In a powered prosthetic hand, a small pinion sits on a gear motor's shaft, outside a 6 mm aluminium side plate. One bush in the plate carries its inner end. The outer end needs a support too, so that the motor's shaft sees no side load. Heights are from the plate's outer face.

- Outer bush: 7 mm outside, 5 long, starting at height 7, in line with the inner one.
- Pinion teeth: 7.8 mm across the tips, up to height 6.85.
- The pinion drives a wheel whose axis is 19.75 mm away: 33.7 mm in diameter up to height 6.5, and above that a clutch of 28 mm.
- The plate is free on the side away from the wheel. Motor screw heads there lie flush.
- A cover leaves 12.5 mm above the plate.
- Tooth force: 230 N at worst, of which about 130 N reaches the outer bush.
- Removable for access to the pinion; greased; 200 a year.

Alignment decides this part: a bush out of line would bind the pinion. It is milled from 7075, and its two dowel holes are reamed through the side plate with a mandrel in both bush seats. It therefore returns to the same place after service.

The foot stands 10 mm from the pinion's axis, opposite the wheel. A post rises from it, 1.6 mm clear of the teeth, and a 4 mm arm reaches back over the pinion at height 7. The boss round the bush has a radius of 5 mm, which leaves 0.75 mm to the clutch.

The bush's 130 N, 10 mm from the screw, twists the foot with 1.3 N m. The 2 mm dowels, 12 mm apart, take that as 110 N each. They also share the 130 N itself, which brings the more loaded one to about 140 N. On 4 mm of foot that is 18 MPa, little for 7075. The single M3 screw clamps the foot and keeps it from tipping. Its head is sunk 4 mm into the post and stays under the cover.

The part in CadQuery (millimetres):

```python
"""Pinion bracket. It stands on the side plate, here called the cheek, whose outer face is z = 0, and reaches over the pinion.
The pinion's axis is at x = -1.8, y = 29.9, and the wheel's at x = 3, y = 49.1."""

import math
import cadquery as cq

DOWEL_D = 2
M3_HOLE = 3.4
M3_COUNTERBORE = 6
CHEEK_X, CHEEK_THICK = 14, 6  # from the hand's middle to the plate's inner face, and the plate's thickness
CHEEK_OUT = CHEEK_X + CHEEK_THICK
FINGER_AXIS = (1, 77)
LEAD_IN = 0.3
SECTOR_MODULE = 0.8
SECTOR_TEETH = 58
LAY_TEETH = 12
WHEEL_MODULE = 0.5
WHEEL_TEETH = 66
PINION_TEETH = 13
LAY_ANGLE, MOTOR_ANGLE = -86, 256  # of each shaft, seen from the one that it drives
PINION_BUSH_D = 7
END_PLAY = 0.15
PINION_WIDE = 6.5
PINION_BUSH_PROUD = 0.2
BRACKET_THICK, BRACKET_BOSS_R, BRACKET_POST_R, BRACKET_DROP, BRACKET_DOWEL_Y, BRACKET_EAR_R, BRACKET_SCREW_SUNK = 4, 5, 4.5, 10, 6, 2.5, 4


def toward(origin, distance, angle):
    return origin[0] + distance * math.cos(math.radians(angle)), origin[1] + distance * math.sin(math.radians(angle))


LAY_AXIS = toward(FINGER_AXIS, SECTOR_MODULE * (SECTOR_TEETH + LAY_TEETH) / 2, LAY_ANGLE)
MOTOR_AXIS = toward(LAY_AXIS, WHEEL_MODULE * (WHEEL_TEETH + PINION_TEETH) / 2, MOTOR_ANGLE)
PINION_X = CHEEK_OUT + PINION_BUSH_PROUD + END_PLAY
BRACKET_X = PINION_X + PINION_WIDE + END_PLAY  # the inner face of its arm
BRACKET_SCREW_AT = (MOTOR_AXIS[0], MOTOR_AXIS[1] - BRACKET_DROP)
BRACKET_DOWELS = [toward(BRACKET_SCREW_AT, BRACKET_DOWEL_Y, angle) for angle in (180, 0)]


def belt(*wheels):
    """The outline of a belt that runs anticlockwise round wheels of (x, y, radius)."""
    runs = []
    for (x0, y0, r0), (x1, y1, r1) in zip(wheels, [*wheels[1:], wheels[0]]):
        out = math.degrees(math.atan2(y1 - y0, x1 - x0) - math.acos((r0 - r1) / math.hypot(x1 - x0, y1 - y0)))
        runs.append((toward((x0, y0), r0, out), toward((x1, y1), r1, out)))
    outline = cq.Workplane("XY").moveTo(*runs[0][0])
    for (_, end), (following, _) in zip(runs, [*runs[1:], runs[0]]):
        outline = outline.lineTo(*end).tangentArcPoint(following, relative=False)
    return outline.close()


def bracket_foot():
    return belt((*BRACKET_DOWELS[0], BRACKET_EAR_R), (*BRACKET_SCREW_AT, BRACKET_POST_R), (*BRACKET_DOWELS[1], BRACKET_EAR_R), (*BRACKET_SCREW_AT, BRACKET_POST_R))


def bracket_arm():
    return belt((*BRACKET_SCREW_AT, BRACKET_POST_R), (*MOTOR_AXIS, BRACKET_BOSS_R))


under = BRACKET_X - CHEEK_OUT
foot = (
    bracket_foot()
    .extrude(BRACKET_THICK)
    .faces(">Z")
    .workplane(origin=(0, 0, 0))
    .pushPoints(BRACKET_DOWELS)
    .hole(DOWEL_D)
)
post = bracket_foot().extrude(under).intersect(bracket_arm().extrude(under))
arm = bracket_arm().extrude(BRACKET_THICK).translate((0, 0, under))

result = (
    foot.union(post)
    .union(arm)
    .faces(">Z")
    .workplane(origin=(0, 0, 0))
    .pushPoints([MOTOR_AXIS])
    .cskHole(PINION_BUSH_D, PINION_BUSH_D + 2 * LEAD_IN, 90)
    .faces(">Z")
    .workplane(origin=(0, 0, 0))
    .pushPoints([BRACKET_SCREW_AT])
    .cboreHole(M3_HOLE, M3_COUNTERBORE, BRACKET_SCREW_SUNK)
)
```
